Between the vertical slide of a laser cutter and its cutting head goes an adapter, 120 a year. The head weighs up to 8 kg, its axis stands 50 mm in front of the adapter, and the drives can shake it at 2 g. Take the centre of the head's mount as datum, x across and z up. The head brings four M6 screws at x ±50, z ±30, which reach 10 into the adapter, and two 4 mm dowels at x ±50, z 0. Its pad covers x ±58, z ±40. The slide has M6 threads at x ±20, z ±40 and two 5 mm dowels at x ±62, z 45. A replaced head must return to the same place.

Everything added here is carried by all three axes, so the plate is milled from aluminium 6061. It measures 150 x 120 x 12, just enough to surround both hole patterns.

The load is small: an upward shake of 2 g comes on top of the head's own weight, and 8 kg at 3 g is 235 N, or 12 N m at 50 mm. The screws set the thickness. The head's M6 threads go right through 12 mm, and screws reaching 10 in stay clear of the slide.

The head's pad laps over the four screws that hold the plate to the slide. Their counterbores are 6.5 deep, which sinks the 6 mm heads.

Each pair of dowels meets one round H7 hole and one slot 3 mm longer than it is wide. The hole locates and the slot stops rotation, so the distance between the dowels needn't be exact.

CAD program (FreeCAD, mm):

```python
"""Head plate."""

import FreeCAD as App
import Part
from FreeCAD import Vector

HEAD_PLATE, HEAD_PLATE_SCREWS, HEAD_PLATE_DOWEL_X, DOWEL_SLOT = (150, 12, 120), (40, 80), 62, 3
HEAD_MOUNT = (100, 60)
BACK = Vector(0, 1, 0)
CLEAR = {3: 3.4, 4: 4.5, 5: 5.5, 6: 6.6, 8: 9, 10: 11, 12: 13.5, 16: 17.5}
COUNTERBORE = {4: 8, 5: 10, 6: 11, 8: 15, 10: 18}


def about(middle, size):
    return middle - size / 2, middle + size / 2


def rods(d, points, way, length):
    return [Part.makeCylinder(d / 2, length, Vector(*p), way) for p in points]


def holes(shape, d, points, way, depth):
    return shape.cut(rods(d, points, way, depth))


def counterbores(shape, m, points, way, through, depth):
    shape = holes(shape, CLEAR[m], points, way, through)
    return holes(shape, COUNTERBORE[m], points, way, depth)


def grid(firsts, seconds):
    return [(a, b) for a in firsts for b in seconds]


def slot(separation, d, x, y, z, depth):
    """A slot along x, centred on x and z, that runs back from y."""
    left, right = about(x, separation)
    low, high = about(z, d)
    outline = Part.Wire([
        Part.LineSegment(Vector(left, y, low), Vector(right, y, low)).toShape(),
        Part.Arc(Vector(right, y, low), Vector(right + d / 2, y, z), Vector(right, y, high)).toShape(),
        Part.LineSegment(Vector(right, y, high), Vector(left, y, high)).toShape(),
        Part.Arc(Vector(left, y, high), Vector(left - d / 2, y, z), Vector(left, y, low)).toShape(),
    ])
    return Part.Face(outline).extrude(BACK * depth)


HEAD_PLATE_HOLES = grid(about(0, HEAD_PLATE_SCREWS[0]), about(0, HEAD_PLATE_SCREWS[1]))
HEAD_HOLES = grid(about(0, HEAD_MOUNT[0]), about(0, HEAD_MOUNT[1]))

w, t, h = HEAD_PLATE
plate = Part.makeBox(w, t, h, Vector(-w / 2, -t, -h / 2))
plate = plate.makeFillet(8, [e for e in plate.Edges if abs(e.Length - t) < 1e-6])
plate = counterbores(plate, 6, [(x, -t, z) for x, z in HEAD_PLATE_HOLES], BACK, t, 6.5)
plate = holes(plate, 6, [(x, -t, z) for x, z in HEAD_HOLES], BACK, t)  # the head's mount: M6 on 100 x 60
for d, x, z in ((4, HEAD_MOUNT[0] / 2, 0), (5, HEAD_PLATE_DOWEL_X, 45)):  # each pair of dowels meets an H7 hole and a slot, so their distance is free
    plate = holes(plate, d, [(-x, -t, z)], BACK, t)
    plate = plate.cut(slot(DOWEL_SLOT, d, x, -t, z, t))

result = plate
Part.show(result)
```
